Needed: the top flange of a two-tube steel column, to which the basket ring of a robot shopping cart is bolted. 100 a year, indoors. Positions are x/y in mm from the drive axle's midpoint, with y rearward.

- The tubes end under it at x ±75, from y -299 to -259, each 20 mm wide. They are welded to it.
- The ring's 6 mm steel plate lies on top. M8 screws come down through it at ±50/-291 and ±99/-274. There is no access from below once the column is closed.
- A cable loom rises through the middle, to a 16 mm bushing at 0/-286.
- Nothing may reach behind y -259, where a cover sheet lies.
- Worst load: 160 N m, tilting the ring rearward.

No spanner reaches the underside, so the screws need threads in the flange itself. In 8 mm plate an M8 thread has 6.4 pitches, which is why it is thicker than the ring's plate.

The ring tilts about the rear edge, at y -259. The front screws lie 32 mm ahead of it and the outer ones 15 mm. Shared in proportion, 160 N m puts about 2 kN on each front screw and half of that on each outer one. M8 in mild steel holds this easily.

S235 welds to the tubes without special care. The plate is 220 mm wide and 46 mm deep, with angled front corners. Its holes keep about 10 mm from the tube walls, so the screw tips pass beside them.

An opening of 56 x 28 mm lets the loom through with its plugs. The blank is laser cut, tapped, welded and powder coated with plugs in its threads. The tubes are welded at their fronts and sides only: their backs are flush with the plate's rear edge, and a bead there would push the cover sheet away. The worst load presses the joint together at that edge.

The model, in CadQuery:

```python
"""Spine head."""

import cadquery as cq

SIDES = (-1, 1)


def pairs(*points):
    """Each point on the left and on the right."""
    return [(side * x, *rest) for x, *rest in points for side in SIDES]


WALL = 3  # the ABS cover sheet behind the column
BACK_Y = -256
HEAD_T = 8
TUBE_BACK = BACK_Y - WALL
HEAD = [(80, -305), (110, -285), (110, TUBE_BACK)]
HEAD_SCREWS = pairs((50, -291), (99, -274))
LOOM_AT = (0, -286)

window = (
    cq.Workplane("XY", origin=(0, LOOM_AT[1] + 3, 0))
    .rect(56, 28)
    .extrude(HEAD_T)
    .edges("|Z")
    .fillet(5)
)

head = (
    cq.Workplane("XY")
    .polyline(HEAD + [(-x, y) for x, y in HEAD[::-1]])
    .close()
    .pushPoints(HEAD_SCREWS)
    .circle(8 / 2)
    .extrude(HEAD_T)
    .cut(window)
)

result = head
```
